- Datum: the shoulder's axis and the face of its collar. Sizes run along the arm from the axis, and outward from the face.
- Job: the body-side half of a toy robot's hollow right arm. It carries the whole arm.
- Hub: an acetal stem 10.7 mm across, with flats 8.6 mm apart on the arm's sides, reaches 7 mm out. Its 3 mm screw ends 14.5 mm out.
- Collar: a rim 0.7 mm high, from 12.5 mm radius outward. The arm turns over it.
- Outer half: meets this one on a line that rises from 8.5 mm out at the shoulder to 16 mm at 29 mm along, then stays level. It ends at 67 mm along. Its two 5 mm screw posts are at 20 and 60 mm along, the latter 1.6 mm toward the thumb. They end 14.8 and 16 mm out, and take 2.3 × 8 mm thread-forming screws with 4.4 mm heads.
- A dummy button in the outer half, 32.8 mm along, needs backing 27.6 mm out.
- Load: 67 N on the hand at 60 mm. No screws may show from outside.
- 100,000 a year, no slides.

All load enters at the hand and leaves at the hub, so this half gets the structure and the other half is a cover. It is ABS with a 1.6 mm wall, parted along the arm's widest line so that both halves draw straight.

The hub's socket is 6.7 mm deep with 0.15 mm of play, inside a boss of about 14 mm. A narrower boss behind it takes the 3 mm screw. Two ribs, 1.1 mm thick, tie the socket to the first screw tube and help carry the 67 N × 60 mm = 4 N m into the shell.

The screws go in from the body's side through 5.6 mm wells, so the outside stays clean. Each tube fits 0.8 mm over the other half's post and lines up the seam.

The flat face turns 0.3 mm off the collar, inside its rim, and the arm's underside climbs clear before it crosses the rim. A slim post stands 0.1 mm behind the button.

The model, in CadQuery:

```python
"""Right arm inner."""

import cadquery as cq
from math import atan2, cos, degrees, hypot, radians, sin, tan

THIN = 1.6
FINE_DRAFT = 0.6  # long posts and bores
PLAY = 0.15
LINE_W, LINE_DEPTH = 0.6, 0.4  # moulded panel lines
CLEAR_D = 2.6
BOSS_D = 5
WELL_D = 5.6
SCREW_SEAT = 2  # plastic under the head of a shell screw
HUB_D = 11
HUB_FLATS = 8.6
HUB_END = 7
HUB_SCREW_D, HUB_SCREW_L, HUB_SCREW_SEAT, ARM_RIB_Y, ARM_RIB_TOP = 3, 10, 2.5, 2.6, 12.5
ARM_ROWS = [(-1, 10.6, -1.8, 8.5, 18.4), (9, 10.7, 1.3, 12, 22.4), (19, 11.3, 4.7, 14.8, 25), (29, 13, 6.7, 16, 26.4), (38, 14.8, 7.4, 16, 27.6), (48, 15.3, 6.8, 16, 28.6)]  # x, half width, low, widest, high
ARM_ROOT, ARM_TIP, ARM_FACE = (-12.8, 2.8), (67.3, 16), 0.3
THUMB = [(46, 10, 4.6), (60.4, 14, 3.9)]  # x, y, radius at its root and its tip
ARM_SCREWS = [(20, 0, 14.8), (60, 1.6, 16)]  # x, y, and z of the joint
WRIST_X, MITTEN_LINE = 38.6, [(68, 5.6), (61, 6.6), (53, 7), (46.5, 5), (43, -1), (46.5, -9), (54, -12.8), (63, -14)]
BUTTON_X = 32.8
BUTTON_TOP = 29.6


def rad(angle):
    return cos(radians(angle)), sin(radians(angle))


def post(at, root, tip, d, draft=FINE_DRAFT):
    """A round post or core pin along z, d across at its tip and wider toward its root."""
    d_root = d + 2 * abs(tip - root) * tan(radians(draft))
    return (
        cq.Workplane("XZ", origin=(at[0], at[1], 0))
        .polyline([(0, root), (d_root / 2, root), (d / 2, tip), (0, tip)])
        .close()
        .revolve(360, (0, 0, 0), (0, 1, 0))
    )


def pin(at, z0, z1, d):
    return cq.Workplane("XY", origin=(at[0], at[1], z0)).circle(d / 2).extrude(z1 - z0)


def pilot(at, mouth, floor, d):
    """The hole for a thread-forming screw, drafted from its mouth."""
    return post(at, mouth, floor, d + 0.08 - 2 * abs(floor - mouth) * tan(radians(FINE_DRAFT)))


def block(at, root, tip, length, width):
    """A drafted rib or pocket along z, of these sizes at its tip."""
    grow = abs(tip - root) * tan(radians(FINE_DRAFT))
    return (
        cq.Workplane("XY", origin=(at[0], at[1], root))
        .rect(length + 2 * grow, width + 2 * grow)
        .workplane(offset=tip - root)
        .rect(length, width)
        .loft(ruled=True)
    )


def above(z):
    """All that lies above a height."""
    return cq.Workplane("XY", origin=(0, 0, z)).box(500, 500, 250, centered=(True, True, False))


def spaced(run, step):
    """Evenly spaced points on a smooth run."""
    curve = cq.Edge.makeSpline([cq.Vector(*p) for p in run])
    count = max(round(curve.Length() / step), 2)
    return [curve.positionAt(k / count) for k in range(count + 1)]


def aside(before, point, after, amount):
    """A point of a path moved to its left, mitred at a corner."""
    come, go = (point - before).normalized(), (after - point).normalized()
    return point + cq.Vector(0, 0, 1).cross(come + go) * (amount / (1 + come.dot(go)))


def stroke(points):
    """The outline of a panel line."""
    path = spaced(points, 2)
    path = [path[0] * 2 - path[1], *path, path[-1] * 2 - path[-2]]
    left, right = (
        cq.Edge.makeSpline([aside(*three, way * LINE_W / 2) for three in zip(path, path[1:], path[2:])])
        for way in (1, -1)
    )
    outline = cq.Wire.assembleEdges([
        left,
        cq.Edge.makeLine(left.endPoint(), right.endPoint()),
        right,
        cq.Edge.makeLine(right.startPoint(), left.startPoint()),
    ])
    return cq.Face.makeFromWires(outline)


def keyed(root, tip, grow):
    """The hub's stem. Its two flats lie on the sides, where a load on the hand bends it least."""
    key = block((0, 0), 0, tip, 2 * HUB_D, HUB_FLATS + 2 * grow)
    return post((0, 0), root, tip, HUB_D - 0.32 + 2 * grow).intersect(key)


HUB_SEAT = HUB_END - HUB_SCREW_SEAT


def arm_rows(inset):
    """The arm's rows, inset, with the rows that round off its two ends."""
    rows = [(x, half - inset, low + 1.04 * inset, mid, high - 1.04 * inset) for x, half, low, mid, high in ARM_ROWS]
    ends = []
    for (x, half, low, mid, high), (far, level), way in ((rows[0], ARM_ROOT, 1), (rows[-1], ARM_TIP, -1)):
        ends.append([])
        for angle in (18, 36, 52, 66, 78, 87):
            size, out = rad(angle)
            middle = mid + (level - mid) * out * (far + way * inset - x) / (far - x)
            ends[-1].append((x + (far + way * inset - x) * out, half * size, middle + (low - mid) * size, middle, middle + (high - mid) * size))
    return ends[0][::-1] + rows + ends[1]


def arm_body(inset=0.0):
    sections = []
    for x, half, low, mid, high in arm_rows(inset):
        ring = [rad(270 + 22.5 * k) for k in range(16)]
        points = [cq.Vector(x, half * c, mid + s * (high - mid if s > 0 else mid - low)) for c, s in ring]
        sections.append(cq.Wire.assembleEdges([cq.Edge.makeSpline(points, periodic=True, parameters=list(range(17)))]))
    return cq.Workplane(obj=cq.Solid.makeLoft(sections))


def thumb(inset=0.0):
    (x0, y0, r0), (x1, y1, r1) = THUMB
    length = hypot(x1 - x0, y1 - y0)
    r = r1 - inset
    (mid_x, mid_y), (end_x, end_y) = rad(43.5), rad(87)
    return (
        cq.Workplane("XZ")
        .moveTo(0, 0)
        .lineTo(length + r, 0)
        .threePointArc((length + r * mid_x, r * mid_y), (length + r * end_x, r * end_y))
        .lineTo(0, r0 - inset)
        .close()
        .revolve(360, (0, 0, 0), (1, 0, 0))
        .rotate((0, 0, 0), (0, 0, 1), degrees(atan2(y1 - y0, x1 - x0)))
        .translate((x0, y0, ARM_TIP[1]))
    )


def arm_parting():
    """All under the seam between the arm's halves, which follows its widest line."""
    root, knee = ARM_ROWS[0], ARM_ROWS[3]
    slope = (root[3] - ARM_ROOT[1]) / (root[0] - ARM_ROOT[0])
    return (
        cq.Workplane("XZ")
        .spline([(x, mid) for x, _, _, mid, _ in ARM_ROWS[:4]], tangents=[(1, slope), (1, 0)])
        .lineTo(120, knee[3])
        .lineTo(120, -60)
        .lineTo(-60, -60)
        .lineTo(-60, root[3] - (60 + root[0]) * slope)
        .close()
        .extrude(60, both=True)
    )


def arm_shell():
    """The whole hollow arm, with its thumb and the lines of cuff and mitten."""
    arm = arm_body()
    line_floor = arm_body(LINE_DEPTH)
    cuff = cq.Workplane("XY", origin=(WRIST_X, -20, 0)).box(LINE_W, 40, 40, centered=False)
    mitten = cq.Workplane(obj=cq.Solid.extrudeLinear(stroke(MITTEN_LINE), cq.Vector(0, 0, 40)))
    for lines in (cuff, mitten):
        arm = arm.cut(lines.cut(line_floor))
    return (
        arm.union(thumb())
        .intersect(above(ARM_FACE))
        .cut(arm_body(THIN).intersect(above(ARM_FACE + THIN)))
        .cut(thumb(THIN))
    )


half = arm_shell().intersect(arm_parting())
inside = arm_body(THIN / 2).intersect(above(ARM_FACE + 0.5))
for x, y, z in ARM_SCREWS:
    half = half.union(post((x, y), 0, z + 0.8, WELL_D + 2.6).intersect(inside))

# round the hub's socket, and for its screw
boss = HUB_SEAT + HUB_SCREW_L
half = half.union(post((0, 0), 0, HUB_END + THIN, HUB_D + 3.2).intersect(inside))
half = half.union(post((0, 0), HUB_END, boss, 2 * HUB_SCREW_D + 0.4))

# two ribs from the socket to the first screw tube
for y in (-ARM_RIB_Y, ARM_RIB_Y):
    rib = block((ARM_SCREWS[0][0] / 2, y), 0, ARM_RIB_TOP, ARM_SCREWS[0][0], 1.1)
    half = half.union(rib.intersect(inside))

# backs the button
half = half.union(post((BUTTON_X, 0), 0, BUTTON_TOP - 2.1, 3).intersect(inside.union(above(ARM_TIP[1]))))

half = half.cut(keyed(ARM_FACE - 0.5, HUB_END, PLAY / 2))
half = half.cut(pilot((0, 0), HUB_END, boss + 0.5, 0.8 * HUB_SCREW_D))
for *at, z in ARM_SCREWS:
    half = (
        half.cut(post(at, 0, z - SCREW_SEAT, WELL_D))
        .cut(pin(at, 0, z, CLEAR_D))
        .cut(post(at, z + 1, z, BOSS_D + 0.1, 8))
    )

result = half
```
